Joins a robot's leg to the end of the shoulder tube that swings it. 100 are needed a year. Datum: the tube's axis and its outer end.

- Tube: 24.94 mm outside, 21 inside, with two opposite 5.6 mm cross holes in line with the leg, 10 mm inboard of its end.
- Leg: a 3 mm steel plate whose inner face lies 6 mm outboard. It has a 26.4 mm centre hole, four 6.6 mm holes on a 60 mm circle at 45° to the leg, a hole for a 5 mm dowel 30 mm above the axis, and two 3.4 mm holes 21.5 mm fore and aft for a cover's M3 screws.
- The leg's inner shell lies against that plate, 3 to 6 mm outboard, and has an 82 mm opening round the axis.
- A fixed bush face lies 18 mm inboard; leave about 0.3 mm of play.
- A fixed wall, 5.5 to 10 mm inboard, has a 44 mm opening.
- Cables with their plugs need a clear 20 mm bore.
- Torque: 140 N·m at worst, in a knock. Indoors.

The wall's 44 mm opening sets the shape: a 40 mm hub passes through it with 2 mm to spare all round, and an 80 mm flange opens out beyond it. Both are turned from 6061-T6, from both ends.

Nothing may cross the bore, so two M8 dog-point screws enter the tube's cross holes from outside. At the tube's skin each takes 140,000 / 25 = 5,600 N. Over the hub's 7.5 mm wall that is a mean of 5,600 / (8 × 7.5) = 93 MPa on the thread. The load enters at the hub's inner end, where the thread sees several times that, so a full knock may mark it.

The 25 mm bore ends in a shoulder on the tube's end, and only the 20 mm cable bore runs on. The flange is 9 mm thick, which gives four M6 screws one and a half diameters of thread. A 26 mm spigot, 2.5 mm high, centres the leg's plate and ends within its 3 mm. The dowel hole fixes its angle, and two M3 threads take the cover. The hub ends 0.35 mm short of the bush.

The model, in FreeCAD:

```python
"""Leg flange. z runs outboard along the tube's axis from the robot's middle, so the tube's outer end is at z = 146; y points up the leg."""

import math
import FreeCAD as App
import Part
from FreeCAD import Vector

WALL = 3  # the leg's inner shell, which lies against the leg's plate
LEG_INNER_X = 149
TUBE_D = 25
TUBE_END = 146
BUSH_END = 128
FLANGE_D, FLANGE_PCD, FLANGE_X, HUB_D, HUB_PIN_X = 80, 60, 143, 40, 136
SPINE_X = LEG_INNER_X + WALL
CUP_SCREW_Y = 21.5


def sin(degrees):
    return math.sin(math.radians(degrees))


def cos(degrees):
    return math.cos(math.radians(degrees))


def ring_of(pcd, count, z=0.0, start=45):
    return [Vector(pcd / 2 * cos(start + 360 * k / count), pcd / 2 * sin(start + 360 * k / count), z) for k in range(count)]


def turned(profile):
    """A body of revolution about z. Corners are (r, z)."""
    points = [Vector(r, 0, z) for r, z in profile]
    face = Part.Face(Part.makePolygon(points + points[:1]))
    return face.revolve(Vector(0, 0, 0), Vector(0, 0, 1), 360)


def bore(body, places, d, depth):
    """Plain holes in the body, down from each place."""
    return body.cut([Part.makeCylinder(d / 2, depth, p - Vector(0, 0, depth)) for p in places])


LEAD = 0.5
END_PLAY = 0.35
FLANGE_PILOT, CABLE_BORE = 26, 20
FLANGE_PROFILE = [(TUBE_D / 2 + LEAD, BUSH_END + END_PLAY), (HUB_D / 2, BUSH_END + END_PLAY), (HUB_D / 2, FLANGE_X), (FLANGE_D / 2, FLANGE_X), (FLANGE_D / 2, SPINE_X),
                  (FLANGE_PILOT / 2, SPINE_X), (FLANGE_PILOT / 2, SPINE_X + 2), (FLANGE_PILOT / 2 - LEAD, SPINE_X + 2.5), (CABLE_BORE / 2, SPINE_X + 2.5),
                  (CABLE_BORE / 2, TUBE_END), (TUBE_D / 2, TUBE_END), (TUBE_D / 2, BUSH_END + END_PLAY + LEAD)]
FLANGE_BOLTS, FLANGE_DOWEL = ring_of(FLANGE_PCD, 4, SPINE_X), Vector(0, FLANGE_PCD / 2, SPINE_X)
FLANGE_CUP_TAPS = [Vector(s * CUP_SCREW_Y, 0, SPINE_X) for s in (1, -1)]

flange = turned(FLANGE_PROFILE)
flange = bore(flange, FLANGE_BOLTS, 6, SPINE_X - FLANGE_X)
flange = bore(flange, FLANGE_CUP_TAPS, 3, SPINE_X - FLANGE_X)
flange = bore(flange, [FLANGE_DOWEL], 5, SPINE_X - FLANGE_X)

# a cross hole, along the leg; dog points enter it at both ends, and leave the bore free for plugs
hub_hole = Part.makeCylinder(8 / 2, HUB_D + 2, Vector(0, -HUB_D / 2 - 1, HUB_PIN_X), Vector(0, 1, 0))
flange = flange.cut(hub_hole)

result = flange
Part.show(result)
```
